This cover closes a small plug-on light unit at the tail of a toy quadcopter and helps to hold its two light rods. Its datum is the joint with the lower half, at the middle of the tail's face. The joint's outline is 26.4 mm wide at the tail, 28.2 mm at 6.9 mm back and 19.2 mm at 13.9 mm back, with 1 mm walls below. A circuit board's top face lies 3.8 mm under the joint. One 1.2 mm screw comes up through it 9 mm back, and its tip ends 0.2 mm above the joint. The 3.2 mm rods leave their sockets 13.7 mm either side of centre, 8 mm back and 2.7 mm up; they lean 27° outward and back and stand out 33 mm, so knocks on them reach this part. Ribs on the lower half's back run up to the joint and reach 15.1 mm back: five of 1.25 mm at 2.3 mm pitch about the centre, and one of 2.4 mm centred 7.8 mm to either side. The customer takes 100,000 a year.

One screw has to close the unit and clamp the board. A 3.2 mm boss hangs from the roof down to the board's face, and the screw bites 4 mm into it: 3.8 mm below the joint and 0.2 mm above.

The cover is an ABS moulding with 1 mm walls and a crowned roof that peaks 5.45 mm above the joint. It carries the inner half of each rod's socket. Split along the rod's axis, the leaning sockets leave the mould without slides. The screw holds the two halves together, and the rods are bonded in afterwards. The sockets are 5.7 mm outside with a 3.4 mm bore, so about 1.15 mm of wall backs the rod.

Near the tail, two lips reach 1.2 mm into the lower half. They locate the cover, which a single screw would let turn. Short ribs on the back carry on those of the lower half.

CAD program (CadQuery, mm):

```python
"""Module lid. The brief's datum lies at x = 0, y = 51.6, z = 29.6; +y points back and +z up. The tub is the unit's lower half."""

from math import radians, tan
import cadquery as cq

WALL = 1.0
DRAFT = 1.0
GAP = 0.15
PILOT_D = 0.95
BOSS_D = 3.2
MID_SCREW = 6
TIP_ROOM = 0.6
BOARD_T = 0.8
TAIL_Y = 51.6
SEAM = 0.1
MODULE_PLAN = [(13.2, 51.6, 2.4), (14.1, 58.5, 2.4), (9.6, 65.5, 1.2)]
MODULE_Z = (20.1, 29.6, 35.2)
FIN_PITCH, FIN_W, FIN_Y, FIN_COUNT, FIN_PAD_X = 2.3, 1.25, 66.7, 5, (6.6, 9)
SOCKET_AT, SOCKET_D, ROD_LEAN, ROD_HEADING = (13.7, 59.6, 32.3), 5.7, 27, 32
ROD_D = 3.2
ROD_IN = 5.5
JAMB_X = 8.2
MODULE_BOARD_Z = 25
MODULE_SCREW_Y = 60.6

_, seam, top = MODULE_Z


def figure(corners, inset=0):
    """A polygon through (u, v) or (u, v, corner radius)."""
    outline = cq.Wire.makePolygon([cq.Vector(c[0], c[1], 0) for c in corners], close=True)
    for u, v, r in (c for c in corners if len(c) > 2 and c[2]):
        at = cq.Vector(u, v, 0)
        corner = min(outline.Vertices(), key=lambda p: (p.Center() - at).Length)
        outline = outline.fillet2D(r, [corner])
    if inset:
        outline = outline.offset2D(-inset, "intersection")[0]
    return cq.Sketch().face(outline)


def symmetric(corners):
    return [*corners, *((-c[0], *c[1:]) for c in reversed(corners))]


def facing_down(x, y, z):
    """A workplane whose extrusions run towards -z."""
    return cq.Workplane(cq.Plane((x, y, z), (1, 0, 0), (0, 0, -1)))


def module_hood(t=0):
    x, front, rear = MODULE_PLAN[1][0] + 0.4, MODULE_PLAN[0][1] - 0.2, MODULE_PLAN[2][1] + 0.5
    front_view = figure([(-x, seam - 3), (x, seam - 3), (x, top - 1.6, 4.5), (0, top + 0.2, 45), (-x, top - 1.6, 4.5)], t)
    side_view = figure([(front, seam - 3), (rear, seam - 3), (rear, seam + 1.9, 2), (front + 5, top, 14), (front, top, 1.5)], t)
    return (
        cq.Workplane("XY", origin=(0, 0, seam))
        .placeSketch(figure(symmetric(MODULE_PLAN), t))
        .extrude(top + 2 - seam, taper=4)
        .intersect(cq.Workplane("XZ", origin=(0, rear + 2, 0)).placeSketch(front_view).extrude(rear - front + 4))
        .intersect(cq.Workplane("YZ", origin=(-x - 2, 0, 0)).placeSketch(side_view).extrude(2 * x + 4))
    )


SOCKET = cq.Location(SOCKET_AT, (0, 0, 1), ROD_HEADING)
ROD_SEATS = [
    cq.Location((side * SOCKET_AT[0], *SOCKET_AT[1:]), (0, 0, 1), 90 - side * (90 - ROD_HEADING))
    * cq.Location((0, 0, 0), (0, 1, 0), ROD_LEAN)
    for side in (1, -1)
]


def rib(x0, x1, height=1.3, lean=12):
    """One of the ribs on the module's back."""
    wall_y, back_y = MODULE_PLAN[2][1] - 1.9, FIN_Y - height * tan(radians(lean))
    profile = figure([(wall_y, seam), (FIN_Y, seam), (back_y, seam + height, 0.6), (wall_y, seam + height)])
    drafted = (
        cq.Workplane("XY", origin=((x0 + x1) / 2, (wall_y + FIN_Y) / 2, seam))
        .rect(x1 - x0, FIN_Y - wall_y + 2)
        .extrude(height, taper=0.6)
    )
    return cq.Workplane("YZ", origin=(x0, 0, 0)).placeSketch(profile).extrude(x1 - x0).intersect(drafted)


# Each socket is split along its axis: the tub carries its outer half and the lid its inner half.
socket = facing_down(0, 0, 0).circle(SOCKET_D / 2).extrude(14, taper=2).val()

# The rod bores leave room for the glue.
r = ROD_D / 2 + SEAM
rod_bore = (
    cq.Workplane("XZ")
    .polyline([(0, -ROD_IN - GAP), (r, -ROD_IN - GAP), (r, -0.3), (r + 0.25, 0), (0, 0)])
    .close()
    .revolve(360, (0, 0, 0), (0, 1, 0))
    .val()
)
# What lies under the outer half of each leaning socket
shadow_w = SOCKET_D + 0.2
socket_shadow = (
    cq.Workplane("XZ", origin=(0, shadow_w / 2, 0))
    .polyline([(0, 0), (0, -14), (12, -18), (12, 0)])
    .close()
    .extrude(shadow_w)
    .val()
)
rod_way = cq.Workplane("XY").circle((ROD_D + 0.6) / 2).extrude(3).val()

# Room inside the lid, less the screw column, the jambs and the socket blocks
jamb_y0, jamb_y1 = TAIL_Y - 1, MODULE_PLAN[0][1] + WALL + 1.3
column = facing_down(0, MODULE_SCREW_Y, top).circle((BOSS_D + 0.2) / 2).extrude(top - MODULE_BOARD_Z, taper=0.7)
jambs = (
    facing_down(JAMB_X + 0.65, (jamb_y0 + jamb_y1) / 2, top)
    .rect(2.5, jamb_y1 - jamb_y0)
    .extrude(top - seam, taper=0.6)
    .mirror("YZ", union=True)
)
socket_block = facing_down(1 - SOCKET_D / 2, 0, 4).rect(SOCKET_D, SOCKET_D + 0.2).extrude(8, taper=DRAFT).val().moved(SOCKET)
room = module_hood(WALL).cut(column).cut(jambs).cut(socket_block).cut(socket_block.mirror("YZ"))

lid = module_hood()
for k in range(FIN_COUNT):
    x = FIN_PITCH * (k - (FIN_COUNT - 1) / 2)
    lid = lid.union(rib(x - FIN_W / 2, x + FIN_W / 2))
lid = lid.union(rib(*FIN_PAD_X).mirror("YZ", union=True))
for seat in ROD_SEATS:
    lid = lid.union(cq.Workplane(obj=socket.moved(seat)))
lid = lid.cut(cq.Workplane("XY", origin=(0, MODULE_SCREW_Y, seam - 30)).box(80, 80, 30, centered=(True, True, False)))

lid = lid.cut(room)
for seat in ROD_SEATS:
    for notch in (rod_bore, socket_shadow, rod_way):
        lid = lid.cut(cq.Workplane(obj=notch.moved(seat)))

# Screw boss and two lips that locate the lid in the tub
boss = (
    facing_down(0, MODULE_SCREW_Y, seam + 0.5)
    .circle(BOSS_D / 2)
    .extrude(seam + 0.5 - MODULE_BOARD_Z - BOARD_T, taper=0.7)
)
lips = (
    cq.Workplane("XY", origin=(JAMB_X + 0.65, MODULE_PLAN[0][1] + WALL + 0.7, seam - 1.2))
    .box(2.3, 1, 1.3, centered=(True, True, False))
    .mirror("YZ", union=True)
)
pilot = (
    cq.Workplane("XY", origin=(0, MODULE_SCREW_Y, MODULE_BOARD_Z))
    .circle(PILOT_D / 2)
    .extrude(MID_SCREW + TIP_ROOM - 1.2)
)
lid = lid.union(boss).union(lips).cut(pilot)

result = lid
```
